Holds a servo rotor's rear bearing, its brake and the encoder board. Heights run forward from the face that seats on the motor housing.
- Housing: 78 mm bore, four M2.5 screws on 72 mm from 12°, 2 mm dowel at radius 36 mm, 225°.
- Bearing 25 × 37 × 7 from 0 to 7 mm, pushed forward by a 1.2 mm high wave spring with 40 N. The front bearing is 36.5 mm ahead, and a gear cam 17.4 mm beyond that.
- Brake body 64 × 41 × 7 on the front, three M2 screws on 58.5 mm from 109°; its stroke is gauged from behind at radius 29.6 mm, 169° and 289°.
- Encoder hub, 45.7 mm, turns with its magnet from −6.7 to −2.9 mm; its 28.4 mm nose reaches the bearing.
- Encoder board, 56 mm, front face at −8 mm, four M2 on 50.6 mm from 0°.
- Four M2.5 standoffs behind on 68 mm from 0°.
- Leads pass at 58° and 122°, radius 35 mm.
- 1,500 a year.

An offset of this bearing tilts the shaft about the front one, and 17.4 / 36.5, nearly half of it, appears at the cam. So the bearing seat and the 77.95 mm pilot are turned in one chucking, in 6061.

The bearing stands in a boss in front of the 4.5 mm flange, 40.85 mm outside with a 1.9 mm wall. The brake body slips over this boss, so bearing and brake share the same length. Behind the bearing, a lip of 31 mm bore supports the wave spring and lets the encoder hub's nose through.

At the rear a 62.4 mm collar surrounds the encoder hub, with 0.4 mm of air at the hub's rim. Its shallow recess takes the board, and its extra depth takes the M2 threads for the brake.

Two slots, 16 mm wide, pass the leads, and two 1.6 mm holes run right through for the dial gauge.

The part in OpenSCAD (millimetres):

```openscad
// Bearing carrier. Rear bearing and brake on its front; reader board and standoffs on its back.

$fn = 96;
eps = 0.01;

COVER_H = 10.5;
HOUSING_Z = COVER_H;
LEAD = 0.3;
LOOSE = 0.15;
BEARING_FIT = 0.01;
M2_PITCH = 0.4;
M2_5_CLEAR = 2.9;
DOWEL_SLIP_D = 2.03;
DOWEL_DRILL_D = 1.85;
DOWEL_DEPTH = 3.2;
REAR_D = 37;
REAR_SEAT_D = REAR_D + BEARING_FIT;
CARRIER_Z = HOUSING_Z + 11;
WAVE_SPRING_H = 1.2;
STATOR_D = 78;
BRAKE_BORE_D = 41;
BRAKE_H = 7;
BRAKE_TOP_Z = CARRIER_Z + BRAKE_H;
BRAKE_LEAD_AT = 49;
BRAKE_PCD = 58.5;
BRAKE_SCREWS = bolt_circle(BRAKE_PCD, 3, BRAKE_LEAD_AT + 60);
BRAKE_THREAD = 5.5;
GAUGE_D = 1.6;
GAUGE_HOLES = [for (turn = [120, 240]) polar(29.6, BRAKE_LEAD_AT + turn)];  // a dial gauge reads the armature's stroke through carrier and body
CARRIER_D = STATOR_D - 0.05;  // it slides 11 deep into the housing; half of its offset reaches the cam
CARRIER_T = 4.5;
CARRIER_HUB_D = 62.4;
CARRIER_ROOM_D = 46.5;
CARRIER_LIP_D = 31;
CARRIER_LIP_Z = CARRIER_Z - 2.3;
CARRIER_SCREWS = bolt_circle(72, 4, 12);
CARRIER_DOWEL = [polar(36, 225)];
CARRIER_DOWEL_DEPTH = DOWEL_DEPTH - 1;
MAGNET_T = 1.2;
MAGNET_Z = CARRIER_Z - 5.5;
READER_D = 56;
READER_TOP_Z = MAGNET_Z - MAGNET_T - 1.3;
READER_SCREWS = bolt_circle(50.6, 4);
READER_THREAD = 4.6;
CARRIER_END_Z = READER_TOP_Z - 0.8;
STANDOFFS = bolt_circle(68, 4);
SENSOR_LEAD_AT = 67;
WAYS_AT = [122, (BRAKE_LEAD_AT + SENSOR_LEAD_AT) / 2];
WAY_W = 16;
WAY_CORNER = 2.2;
WAY_INNER_R = 31.5;

// Corners of the half section: diameter, level and, where there is one, chamfer.
CARRIER = [
    [READER_D + 0.2, CARRIER_END_Z, 0.2],
    [CARRIER_HUB_D, CARRIER_END_Z, LEAD],
    [CARRIER_HUB_D, CARRIER_Z - CARRIER_T],
    [CARRIER_D, CARRIER_Z - CARRIER_T, LEAD],
    [CARRIER_D, CARRIER_Z, 0.5],
    [BRAKE_BORE_D - LOOSE, CARRIER_Z],
    [BRAKE_BORE_D - LOOSE, BRAKE_TOP_Z - LEAD, LEAD],
    [REAR_SEAT_D, BRAKE_TOP_Z - LEAD, LEAD],
    [REAR_SEAT_D, CARRIER_Z - WAVE_SPRING_H],
    [CARRIER_LIP_D, CARRIER_Z - WAVE_SPRING_H],
    [CARRIER_LIP_D, CARRIER_LIP_Z],
    [CARRIER_ROOM_D, CARRIER_LIP_Z],
    [CARRIER_ROOM_D, READER_TOP_Z],
    [READER_D + 0.2, READER_TOP_Z]
];

function polar(r, angle) = [r * cos(angle), r * sin(angle)];

// Evenly spaced places on a bolt circle.
function bolt_circle(d, count, first = 0) =
    [for (k = [0 : count - 1]) polar(d / 2, first + 360 * k / count)];

// The point at a distance from a on the way to b.
function toward(a, b, distance) = a + distance * (b - a) / norm(b - a);

// The half section of a turned piece whose origin lies at the level zero.
module section(outline, zero = 0) {
    n = len(outline);
    points = [for (corner = outline) [corner[0] / 2, corner[1] - zero]];
    polygon([
        for (i = [0 : n - 1])
            each len(outline[i]) == 3
                ? [toward(points[i], points[(i + n - 1) % n], outline[i][2]),
                   toward(points[i], points[(i + 1) % n], outline[i][2])]
                : [points[i]]
    ]);
}

// Holes from the face z: downward, or upward if the depth is negative.
module bore(places, d, z, depth) {
    for (p = places)
        translate([p[0], p[1], depth > 0 ? z - depth : z - eps])
            cylinder(d = d, h = abs(depth) + eps);
}

// Blind threads, drilled two pitches deeper.
module tapped(places, size, pitch, z, depth) {
    bore(places, size, z, depth);
    bore(places, size - pitch, z, depth + sign(depth) * 2 * pitch);
}

// Blind dowel holes, drilled half a millimetre deeper.
module reamed(places, d, z, depth) {
    bore(places, d, z, depth);
    bore(places, DOWEL_DRILL_D, z, depth + sign(depth) * 0.5);
}

// Slots for the leads, between two radii.
module ways(inner, outer, angles = WAYS_AT) {
    for (at = angles)
        rotate(at)
            translate([(inner + outer) / 2, 0])
                offset(r = WAY_CORNER)
                    offset(delta = -WAY_CORNER)
                        square([outer - inner, WAY_W], center = true);
}

module carrier() {
    difference() {
        rotate_extrude($fn = 360)
            section(CARRIER, CARRIER_Z);

        bore(CARRIER_SCREWS, M2_5_CLEAR, 0, CARRIER_T + eps);
        reamed(CARRIER_DOWEL, DOWEL_SLIP_D, 0, CARRIER_DOWEL_DEPTH);
        bore(STANDOFFS, 2.5, 0, CARRIER_T + eps);
        tapped(BRAKE_SCREWS, 2, M2_PITCH, 0, BRAKE_THREAD);
        tapped(READER_SCREWS, 2, M2_PITCH, READER_TOP_Z - CARRIER_Z, -READER_THREAD);
        bore(GAUGE_HOLES, GAUGE_D, 0, CARRIER_Z - CARRIER_END_Z + eps);
        translate([0, 0, -CARRIER_T - eps])
            linear_extrude(CARRIER_T + 2 * eps)
                ways(WAY_INNER_R, STATOR_D);
    }
}

carrier();
```
